In the underside of a printed ABS hub, a bush must give a push-in air elbow a thread that lasts. The elbow has a G1/8 thread 6 mm long and seals on a hard washer, 14 mm outside, 10 mm inside and 1 mm thick, tightened to 2 N m, though a careless hand may reach 10 N m; a 7 mm airway under vacuum comes down to the bush on the same axis. Nearby screw washers leave a 20 mm circle free at the surface, the hub can be cut up to 12 mm deep to suit, and ten bushes are needed a year.

A thread cut in ABS would strip or creep, so the bush is brass, turned and tapped from 17 mm hexagon bar. The hexagon comes with the bar and keys the bush against the spanner's torque, even if its epoxy lets go. A cutter leaves the corners of its pocket round, so its own corners are turned to 19 mm to clear them.

The bush is 10 mm long and tapped right through, so air passes straight up. The elbow's thread enters 5 mm past the washer, about five and a half turns.

Both ends are chamfered, which leaves a flat 16.4 mm across. The 14 mm washer therefore bears wholly on brass. A groove 1.5 mm wide and 0.3 mm deep, midway along the flats, keys the epoxy against pull-out.

The model, in build123d:

```python
"""Port bush."""

from build123d import *

G18_D = 9.73
BUSH_AF, BUSH_D, BUSH_L, BUSH_EDGE = 17, 19, 10, 0.3  # hexagon with turned corners: without its bond, 10 N m presses the pocket's walls with 40 MPa
BUSH_GROOVE_W, BUSH_GROOVE_DEPTH = 1.5, 0.3  # key for the epoxy, midway along


def turned(*points):
    """A round body or hole from its half section, as (radius, z)."""
    with BuildPart(mode=Mode.PRIVATE) as body:
        with BuildSketch(Plane.XZ):
            Polygon(*points, align=None)
        revolve(axis=Axis.Z)
    return body.part


r, face = BUSH_D / 2, BUSH_AF / 2 - BUSH_EDGE
with BuildPart() as bush:
    add(turned((0, 0), (face, 0), (r, face - r), (r, r - face - BUSH_L), (face, -BUSH_L), (0, -BUSH_L)))
    with BuildSketch():
        RegularPolygon(BUSH_AF / 2, 6, major_radius=False)
    extrude(amount=-BUSH_L, mode=Mode.INTERSECT)
    with BuildSketch(Plane.XY.offset(-BUSH_L / 2)):
        Circle(BUSH_D)
        Circle(BUSH_AF / 2 - BUSH_GROOVE_DEPTH, mode=Mode.SUBTRACT)
    extrude(amount=BUSH_GROOVE_W / 2, both=True, mode=Mode.SUBTRACT)
    Hole(G18_D / 2)  # G1/8

result = bush.part
```
